Sliding tubes raise and lower the tools of a nursery tractor, and each needs a bearing at both ends of its guide. With five guides per tractor, that makes 100 bearings a year.

The guide is a 70 × 70 × 4 hollow section and the runner inside it is 50 mm square. Neither is machined, and both are painted. Allow about 1.5 mm for tolerance, bow and paint at each fit. The guide's weld seam stands up to 2 mm proud inside, on its front or its back wall.

The runner moves 300 mm at 100 mm/s, in mud and weedkiller. Side load on a bearing reaches 3 kN. Grease arrives through the guide's side wall, 18 mm from the end and 14 mm to one side or the other of the middle. The bearing must stay put in both directions and be replaceable in the field.

Raw tubes rule out a close fit, so the bearing has to be a loose, greased plastic one. I mill it from an acetal block and saw it in two at the end. At 100 a year a mould would not pay.

The body is 60.4 mm square, 1.6 mm smaller than the guide's inside, and the bore is 51.6 mm for the 50 mm runner. It reaches 36 mm into the tube. With 3 kN on a flat of about 33 × 42 mm, flange included and saw cut left out, the pressure is only 2 MPa.

A 6 mm flange, as large as the guide, stops it from sliding in. Cross holes of 4.5 mm take the tips of two M4 screws through the guide's walls, so it cannot come out. A key for the screws and a spanner for the grease nipple, whose tip reaches through the wall, free it.

As a closed ring, only the upper collar could be replaced in the field, over the runner's top; the lower one would be trapped above the tool. At the side hitches the runner and its yoke are 1185 mm long and the guide ends 540 mm above the ground, so the tractor would have to go up about 650 mm. Each collar is therefore split lengthwise into a left and a right half, with a 1 mm saw cut through the middle of both flutes and the flange. The halves are alike, so the program draws only the right one; turned half round, the same piece is the left one. That makes 200 halves a year. Each has its own screw hole, goes on round the runner and is held by the guide. The screws, M4 × 8, reach 4 mm past the guide's wall. With the cut closed and all the play on one side, a half stands 2.6 mm off the wall, and its screw is still 1.4 mm deep in it.

Flutes 2 mm deep at front and back clear the weld seam whichever way the tube was cut. Grease holes of 8 mm lie on both sides of the middle, so one collar suits every guide.

The part in OpenSCAD (millimetres):

```openscad
// Guide collar: one of its two like halves.

$fn = 96;

SIDES = [-1, 1];
GUIDE = [70, 70, 4];
RUNNER = [50, 50, 4];
// room for the tubes' tolerance, bow and paint; two screws reach through the guide into each collar
COLLAR_LONG = 36;
COLLAR_FLANGE = 6;
COLLAR_PLAY = 1.6;
COLLAR_SLIP = 1.6;
COLLAR_CORNER = 6;
COLLAR_SEAM = [10, 2];  // a flute, front and back, clears the guide's seam
COLLAR_GREASE = 14;     // beside its screw a nipple greases each collar
COLLAR_GREASE_D = 8;
COLLAR_SAW = 1;         // a cut through both flutes parts the collar into two halves, which go on round the runner
CLEAR = 4.5;            // M4 screw
EDGE = 1;
eps = 0.01;

wall = GUIDE[2];
body = GUIDE[0] - 2 * wall - COLLAR_SLIP;
bore = RUNNER[0] + COLLAR_PLAY;

// A centred block between two z, with round upright corners.
module slab(x, y, z, corner) {
    translate([0, 0, z[0]])
        linear_extrude(z[1] - z[0])
            offset(r = corner)
                square([x - 2 * corner, y - 2 * corner], center = true);
}

// A hole along x, right through the body.
module cross_hole(y, d) {
    translate([-body / 2 - eps, y, COLLAR_LONG / 2])
        rotate([0, 90, 0])
            cylinder(d = d, h = body + 2 * eps);
}

module sleeve() {
    difference() {
        // the smaller, taller block chamfers the top edge
        hull() {
            slab(body, body, [0, COLLAR_LONG - EDGE], COLLAR_CORNER);
            slab(body - 2 * EDGE, body - 2 * EDGE, [0, COLLAR_LONG], COLLAR_CORNER - EDGE);
        }
        for (s = SIDES)
            translate([0, s * (body / 2 + COLLAR_SEAM[0] / 2 - COLLAR_SEAM[1]), -eps])
                cylinder(d = COLLAR_SEAM[0], h = COLLAR_LONG + 2 * eps);
    }
}

difference() {
    union() {
        sleeve();
        slab(GUIDE[0], GUIDE[1], [-COLLAR_FLANGE, 0], 2 * wall);
    }
    slab(bore, bore, [-COLLAR_FLANGE - eps, COLLAR_LONG + eps], COLLAR_CORNER);
    cross_hole(0, CLEAR);
    for (s = SIDES)
        cross_hole(s * COLLAR_GREASE, COLLAR_GREASE_D);

    // leaves the right half; turned half round, it is the left one too
    translate([-GUIDE[0] / 2 - eps, -GUIDE[1] / 2 - eps, -COLLAR_FLANGE - eps])
        cube([
            GUIDE[0] / 2 + COLLAR_SAW / 2 + eps,
            GUIDE[1] + 2 * eps,
            COLLAR_FLANGE + COLLAR_LONG + 2 * eps
        ]);
}
```
